Folding propeller blades must turn by hand on their pivots and stay where they are put. One of these pieces lies on each side of every blade root.

- The pivot is a steel bush, 9.97 mm across.
- The blade root is 13 mm thick and flat to 12 mm from the pivot. It turns between a hub and a plate that are 15.7 mm apart, with rounded ends 24 mm wide.
- On the hub's side, a steel wave washer, 21 mm across, presses the stack. It works at a height of 0.5 to 0.9 mm.
- The wanted drag is about 0.5 N m per blade, without grease and without stick-slip.
- The bush carries the blade's pull, not this piece.
- Rain, dust and spray. 3,200 a year.

Steady drag without grease points to a plastic that slides on both metal and nylon. Acetal does, and it hardly swells in the wet, so the pieces keep their thickness.

The stack gives the thickness. Of 15.7 mm the blade takes 13, which leaves 2.7. With the wave washer between 0.5 and 0.9, two pieces may have 0.9 to 1.1 each, so 1 mm sheet fits. The wave washer then sits at 0.7, the middle of its range.

The outside is 24 mm, as wide as the hub's end and the flat of the blade root. This puts the friction at a large radius and covers the whole wave washer, so the steel does not dig into the blade. The bore of 10.2 runs free on the bush.

A flat ring in sheet is cut by laser, which needs no punch. The drag itself has to be measured on a sample.

The model, in CadQuery:

```python
"""Friction washer."""

import cadquery as cq

WASHER = (24, 1)
WASHER_BORE = 10.2

diameter, thickness = WASHER

result = (
    cq.Workplane("XY")
    .circle(diameter / 2)
    .circle(WASHER_BORE / 2)
    .extrude(thickness)
)
```
